We need a light spring for the thumb side of a tipping cup in a child's artificial hand. It takes up play in the cup's hinge and helps the cup back to rest. A steel hinge pin carries the real load.

Datum: middle of the sill under the cup, on the cuff's axis; x to the thumb, y to the back, z up.
- Sill: at z 0 as far as y -34, then climbing toward the back at 25°. The cup's hem runs parallel to it.
- Sill socket: centred at x 9.6, 4.1 wide, its floor at z -3.5 and so about 5 deep, curved between radii 30.85 and 32.85 about the axis.
- Cup: a 2.6 mm eye along x at y -31.5, z 9.6, through a cheek from x 4.3 to 7.3. Outside the cheek it widens to 4.6 mm, as room for the spring's head. In a stroke the eye moves 2.5 mm forward. At rest it should feel a slight forward-to-back press.
- Room: the gap over the sill, 9.4 high, which, followed round the cuff, sweeps upward to the side roughly on a 54 mm radius and ends at x 29.

Sweat and daily washing; 40 a year, and 40 mirrored.

The gap is short, so a straight strip would be stiff. I fold it: two strips, each 2.3 high and 1.5 thick, run out along the sill's sweep to about x 28 and back, with a 1.6 mm slot between them. Sill and hem slope from front to back and the strips' edges do not, so less stays free above and below: at the tightest about 0.5 mm under the lower strip's inner edge, beside the foot, and 0.3 mm over the upper strip's outer edge, by the fold. The cup lifts away there as it tips, so they do not rub on sill or cup; see that both gaps are open before the glue sets.

PA12 bends well and bonds into the sill. Powder printing makes the curved, folded shape without tooling, and it is built with the strips lying in the layers, so bending does not pull the layers apart.

The foot is 3.6 wide and fills the socket's depth, with 0.25 mm round it for glue. The head is a 2 mm peg that turns and slides in the eye, so the strips are bent but hardly twisted. It stands 0.3 mm behind where the eye lets it lie, which gives the press at rest. It reaches 2.7 mm past the cheek, to allow for drawing out as the strip bends. I estimate 14 MPa in a full stroke, to be tested.

The part in FreeCAD (millimetres):

```python
"""Flexure. A strip folded back on itself, which takes up the hinge's play and helps to bring the cup (PAD in the names below) back. Its foot is bonded in the sill.
In a full stroke it bears 14 MPa; its peg draws out by 1.5 mm, and still reaches right through the cheek.
The origin is on the cuff's axis, 69 mm below the brief's datum; the axes run the same way."""

import math
import FreeCAD as App
import Part
from FreeCAD import Vector

PLAY = 0.3  # here the chamfer on the peg's ends
WINDOW_SILL = 69
PAD_GAP = 9.4
FLEX_R, FLEX_T, FLEX_STRIP, FLEX_SWEEP, FLEX_REACH, FLEX_FOLD = 32.6, 1.5, 2.3, 54, 28, 4.5
FLEX_SLOT = (PAD_GAP - 2 * FLEX_STRIP) / 3
FLEX_MIDDLE = WINDOW_SILL + PAD_GAP / 2
TENON_X = 9.6
TENON_WIDE = 3.6
TENON_DEEP = 3.5
PEG_Y = -30.9
PEG_Z = 78.6
PEG_D = 2
PEG_TIP = 1.6
ACROSS = App.Rotation(Vector(0, 1, 0), 90)  # lays a pin along x


def flexure_z(x, lift):
    """Height of an arc that runs with the window's sill, lift above it."""
    return WINDOW_SILL + FLEX_SWEEP - math.sqrt((FLEX_SWEEP - lift) ** 2 - x * x)


def curved_wall(x0, x1, z0, z1, grow):
    """A part of the cylinder in which the flexures lie, thicker by grow on both faces."""
    base = Vector(0, 0, z0)
    ring = Part.makeCylinder(FLEX_R + grow, z1 - z0, base).cut(
        Part.makeCylinder(FLEX_R - FLEX_T - grow, z1 - z0, base))
    return ring.common(Part.makeBox(x1 - x0, FLEX_R, z1 - z0, Vector(x0, -1.5 * FLEX_R, z0)))


def pin(d, length, edge):
    part = Part.makeCylinder(d / 2, length, Vector(0, 0, -length / 2))
    return part.makeChamfer(edge, [e for e in part.Edges if isinstance(e.Curve, Part.Circle)])


mouth, root, fold = WINDOW_SILL + PAD_GAP, TENON_X - TENON_WIDE / 2, FLEX_REACH - FLEX_FOLD
wall = curved_wall(0, FLEX_R - 2, WINDOW_SILL - 10, mouth + 15, 0)
peg = pin(PEG_D, root + PEG_D - PEG_TIP, PLAY)
peg.Placement = App.Placement(Vector((PEG_TIP + root + PEG_D) / 2, PEG_Y, PEG_Z), ACROSS)

depth = FLEX_R + 1
along = Vector(0, -depth, 0)
centre = Vector(0, 0, WINDOW_SILL + FLEX_SWEEP)

# Both strips and the slot between them, as one arched band
band = Part.makeCylinder(FLEX_SWEEP - FLEX_SLOT, depth, centre, along).cut(
    Part.makeCylinder(FLEX_SWEEP - PAD_GAP + FLEX_SLOT, depth, centre, along))
outline = Part.makePolygon([
    Vector(root, 0, mouth + 15),
    Vector(root, 0, WINDOW_SILL),
    Vector(FLEX_REACH + 4, 0, WINDOW_SILL),
    Vector(FLEX_REACH - 6, 0, mouth + 15),
    Vector(root, 0, mouth + 15),
])
band = band.common(Part.Face(outline).extrude(along))

# The slot, with a round end at the fold
half = FLEX_SLOT / 2
end = Vector(fold, 0, flexure_z(fold, PAD_GAP / 2))
outward = (end - centre).normalize()
low_start, low_end = Vector(0, 0, FLEX_MIDDLE - half), end + outward * half
high_start, high_end = Vector(0, 0, FLEX_MIDDLE + half), end - outward * half
low_middle = Vector(fold / 2, 0, flexure_z(fold / 2, PAD_GAP / 2 - half))
high_middle = Vector(fold / 2, 0, flexure_z(fold / 2, PAD_GAP / 2 + half))
tip = end + Vector(-outward.z, 0, outward.x) * half
slot = Part.Wire([
    Part.Arc(low_start, low_middle, low_end).toShape(),
    Part.Arc(low_end, tip, high_end).toShape(),
    Part.Arc(high_end, high_middle, high_start).toShape(),
    Part.LineSegment(high_start, low_start).toShape(),
])
strip = band.cut(Part.Face(slot).extrude(along))

tenon = Part.makeBox(TENON_WIDE, depth, TENON_DEEP + FLEX_SLOT + FLEX_STRIP,
                     Vector(root, -depth, WINDOW_SILL - TENON_DEEP))
peg_root = Part.makeBox(FLEX_STRIP, depth, PEG_D + FLEX_SLOT,
                        Vector(root, -depth, PEG_Z + PEG_D / 2 + 0.2 - PEG_D - FLEX_SLOT))

flexure = strip.multiFuse([tenon, peg_root]).removeSplitter()
flexure = flexure.common(wall)
result = flexure.fuse(peg).removeSplitter()
Part.show(result)
```
